- Job: press on the minus end of an AA cell in a toy and carry up to 1.1 A to the circuit board above. Four per toy, 80,000 a year.
- Datum: the board's underside, and the bay's end wall behind the contact. Depths run down from the board.
- Board: 1.6 mm thick, with two 1.8 mm holes, 3.4 mm apart, their centres 0.125 mm in from the plane of the end wall.
- The bay's roof lies 4 mm below the board and is 1.6 mm thick. A slot 8.6 mm wide and 7 mm deep leads through it, and ribs above hold whatever stands on the roof's edge.
- Cell axis: 13 mm down. The cell's end stands 4.45 to 5.75 mm from the wall, depending on its length. Ribs stop it at 4.2 mm.
- Cells are pushed in from below. A door closes the bay 20.3 mm down.
- Contact force: at least 2 N on the shortest cell. It must solder.

One strip does the work of spring, conductor and solder tab: 0.25 mm stainless 301, cut and bent in a progressive die. Nickel plating lets it solder.

A root 10.6 mm wide stands on the bay's roof, and two 1.6 mm tabs enter the board. Below it an 8 mm arm passes through the slot, leans out at 23 degrees for 10.6 mm, and turns back over a rounded crest. The 3.6 mm tip slopes at 45 degrees, so a rising cell pushes the spring aside instead of catching it.

That is the shape under a cell whose end stands 4.7 mm from the wall; free, the arm stands 9 degrees further out. Bending stiffness is about 3.4 N/mm, which gives 2.3 N on the shortest cell and 6.7 N on the longest. At 6.7 N and an 11.3 mm lever the strip sees about 900 MPa, so it must be spring-hard.

The model, in build123d:

```python
"""Battery contact. The spring for a cell's minus end, as the cell holds it."""

from build123d import *

BOARD_T = 1.6
CASE_SEAM = 24
MAIN_Z = CASE_SEAM - BOARD_T
BAY_TOP = 16.8
BAY_WALL = 1.6
BAY_ROOF = BAY_TOP + BAY_WALL
CONTACT_T = 0.25
CONTACT_W = 8
CONTACT_R = 1.8
CONTACT_ROOT = MAIN_Z - BAY_ROOF
CONTACT_ROOT_W = 10.6
CONTACT_TAB_X = 1.7
CONTACT_TAB_W = 1.6
CONTACT_TAB_L = 2.6
CONTACT_ARM, CONTACT_TIP, CONTACT_BENDS = 10.6, 3.6, (23, -68)


def raised(sketch, z, height, mode=Mode.ADD):
    extrude(sketch.moved(Pos(0, 0, z)), amount=height, dir=(0, 0, 1), mode=mode)


def contact_root():
    """The wide root that the shell holds, and its two solder tabs; the board's underside lies on y = 0."""
    with BuildSketch() as root:
        Rectangle(CONTACT_ROOT_W, CONTACT_ROOT, align=(Align.CENTER, Align.MIN))
        with Locations(*[(s * CONTACT_TAB_X, 0) for s in (-1, 1)]):
            Rectangle(CONTACT_TAB_W, CONTACT_TAB_L, align=(Align.CENTER, Align.MAX))
    return root.sketch


rise, fall = CONTACT_BENDS
with BuildPart() as contact:
    with BuildSketch(Plane.YZ):
        with BuildLine():
            root = Line((0, CONTACT_T / 2), (CONTACT_ROOT + CONTACT_T, CONTACT_T / 2))
            knee = JernArc(root @ 1, root % 1, CONTACT_R + CONTACT_T / 2, rise)
            arm = PolarLine(knee @ 1, CONTACT_ARM, rise)
            crest = JernArc(arm @ 1, arm % 1, CONTACT_R + CONTACT_T / 2, fall)
            PolarLine(crest @ 1, CONTACT_TIP, rise + fall)
        trace(line_width=CONTACT_T)
    extrude(amount=CONTACT_W / 2, both=True)
    raised(contact_root(), 0, CONTACT_T)

result = contact.part
```
